Two side plates, 140 mm apart inside, hold a router's head out from its column. This is the left one. Distances run forward from the column's rear screws, heights from its lower ones.

1. Column: M6 threads at 0 and 56 mm, heights 0 and 112; 4 mm dowels, standing out 6 mm, at 28 mm and the same heights. Its back is at -18 mm, its front at 74.
2. Head unit: M5 threads at 314 mm, heights -5 and 107.
3. Top and floor panels at heights 132 and -24, with M4 screws at 162 and 277 mm.
4. Inside hang three drivers (96, 134, 172 mm; heights -10 and 78) and an inverter (213.5 and 286.5 mm; heights -6 and 124), all on M4 screws. Mains is present.
5. The plate takes 100 N sideways at the head.
6. The outside stays smooth. 300 a year.

Strength is no issue here; sideways stiffness is. As a lone cantilever, 240 mm from column to head, a plate 156 high and 12 thick gives 0.3 mm under 100 N. At 8 mm it would give 1 mm. Panels and head unit brace it further. So I mill it from 12 mm 6061.

The same thickness serves the screws. M6 heads sink 6.5 into the outer face and leave 5.5 under them. The threads for drivers and inverter are blind: with the drill's run-out they end 2.4 short of the outside, which stays whole.

The dowels decide the arm's angle. One enters a reamed hole, the other a slot 4.04 wide that points at the first, so their distance may vary a little. The slot's 0.04 mm of play lets the head, 286 mm ahead of the dowels, sit up to 0.05 mm high or low.

Top and bottom edges have M4 threads for the panels, and one more inside takes an earth stud.

The model, in build123d:

```python
"""Left arm."""

import math
from build123d import *

def pair(a, *others):
    """Points at -a and +a, for each of the second coordinates."""
    return [(s * a, b) for b in others for s in (-1, 1)]


def grid(a, b, centre=(0, 0)):
    return [(centre[0] + u, centre[1] + v) for u, v in pair(a, -b, b)]


PITCH = {3: 0.5, 4: 0.7, 5: 0.8, 6: 1.0, 8: 1.25}
TAP_DRILL = {3: 2.5, 4: 3.3, 5: 4.2, 6: 5.0, 8: 6.8}
CLEAR = {3: 3.4, 4: 4.5, 5: 5.5, 6: 6.6}
SINK = {4: (8.2, 4.4), 5: (9.5, 5.5), 6: (11, 6.5)}
DOWEL_D = 4
DOWEL_SEAT = 7.5
DOWEL_SLOT_W, DOWEL_SLOT_RUN = 4.04, 1      # the second pin of a pair only clocks, in a slot that points at the first
COLUMN_W = 140
COLUMN_Y = 778
SIDE_W = 80
PANEL_T = 6
SIDE_Y = COLUMN_Y + PANEL_T
COLUMN_BACK = SIDE_Y + SIDE_W
ARM_Y, ARM_Z, ARM_H, ARM_T = 532, 456, 156, 12
ARM_END, ARM_OUT = COLUMN_BACK + PANEL_T, COLUMN_W / 2 + ARM_T
ARM_BOLTS = [(y, z) for y in (796, 852) for z in (480, 592)]
ARM_DOWELS = [(824, z) for z in (480, 592)]
NOSE_T = 12
NOSE_BOLTS = [(ARM_Y + NOSE_T / 2, z) for z in (475, 587)]
ARM_PANEL_BOLTS = pair(ARM_OUT - ARM_T / 2, 575, 690)
DRIVER_Z = 514
DRIVER_BOLTS = 44
ARM_DRIVERS = (680, 718, 756)
INVERTER_AT = (602, 539)
INVERTER_BOLTS = grid(36.5, 65)
EARTHS = {"Left side": (848, 120), "Right side": (838, 104), "Column front": (-48, 122), "Column back": (-30, 160),
          "Left arm": (656, 467), "Right arm": (674, 489)}  # a stud inside each plate that mains wires pass
WAYS = {"+X": (1, 0, 0), "-X": (-1, 0, 0), "+Y": (0, 1, 0), "-Y": (0, -1, 0), "+Z": (0, 0, 1), "-Z": (0, 0, -1)}
DOWN = (Align.CENTER, Align.CENTER, Align.MAX)


def spots(way, level, points=((0, 0),)):
    """Places on the face that looks along way, at that level; points give the other two coordinates in the order x, y, z."""
    k = "XYZ".index(way[1])
    return [Plane((*p[:k], level, *p[k:]), x_dir=(0, 1, 0) if k == 0 else (1, 0, 0), z_dir=WAYS[way]).location for p in points]


def about(centre, points):
    return [(centre[0] + a, centre[1] + b) for a, b in points]


def stacked(centre, half):
    return about(centre, [(0, -half), (0, half)])


def slab(x, y, z, mode=Mode.ADD):
    with Locations((sum(x) / 2, sum(y) / 2, sum(z) / 2)):
        Box(abs(x[1] - x[0]), abs(y[1] - y[0]), abs(z[1] - z[0]), mode=mode)


def both(size):
    return -size / 2, size / 2


def drilled(places, d, depth):
    with Locations(*places):
        Cylinder(d / 2, depth, align=DOWN, mode=Mode.SUBTRACT)


def tapped(places, d, depth, through=False):
    drilled(places, d, depth)
    if not through:
        drilled(places, TAP_DRILL[d], depth + 3 * PITCH[d])


def hole_and_slot(places, depth):
    """Takes two dowels whatever their distance scatters: a reamed hole, and a slot in line with it."""
    hole, slot = places
    drilled([hole], DOWEL_D, depth)
    toward = (slot.inverse() * hole).position
    slotted([slot * Rot(0, 0, math.degrees(math.atan2(toward.X, -toward.Y)))], DOWEL_SLOT_RUN, DOWEL_SLOT_W, depth)


def clear(places, d, depth):
    drilled(places, CLEAR[d], depth)


def counterbored(places, d, depth, deep=None):
    clear(places, d, depth)
    drilled(places, SINK[d][0], deep or SINK[d][1])


def slotted(places, run, width, depth):
    """Slots along the places' y."""
    with BuildSketch(*places) as shape:
        SlotCenterToCenter(run, width, rotation=90)
    extrude(shape.sketch, amount=-depth, mode=Mode.SUBTRACT)


def driver_bolts(rows):
    return [p for y in rows for p in stacked((y, DRIVER_Z), DRIVER_BOLTS)]


def arm_plate(side):
    """x = 0 is the middle of the plate, and x runs to the right as seen from the front; y runs backward and z up, with the column's lower rear screw at y = 852, z = 480. side is -1 for the left plate."""
    with BuildPart(mode=Mode.PRIVATE) as plate:
        slab(both(ARM_T), (ARM_Y, ARM_END), (ARM_Z, ARM_Z + ARM_H))
        counterbored(spots("+X" if side > 0 else "-X", side * ARM_T / 2, ARM_BOLTS), 6, ARM_T)
        counterbored(spots("+X" if side > 0 else "-X", side * ARM_T / 2, NOSE_BOLTS), 5, ARM_T)
        hole_and_slot(spots("-X" if side > 0 else "+X", -side * ARM_T / 2, ARM_DOWELS), DOWEL_SEAT)
        edge = [(0, y) for x, y in ARM_PANEL_BOLTS if x > 0]
        tapped(spots("+Z", ARM_Z + ARM_H, edge) + spots("-Z", ARM_Z, edge), 4, 8)
    return plate.part


with BuildPart() as plate:
    add(arm_plate(-1))
    tapped(spots("+X", ARM_T / 2, driver_bolts(ARM_DRIVERS) + about(INVERTER_AT, INVERTER_BOLTS) + [EARTHS["Left arm"]]), 4, 7.5)

result = plate.part
```
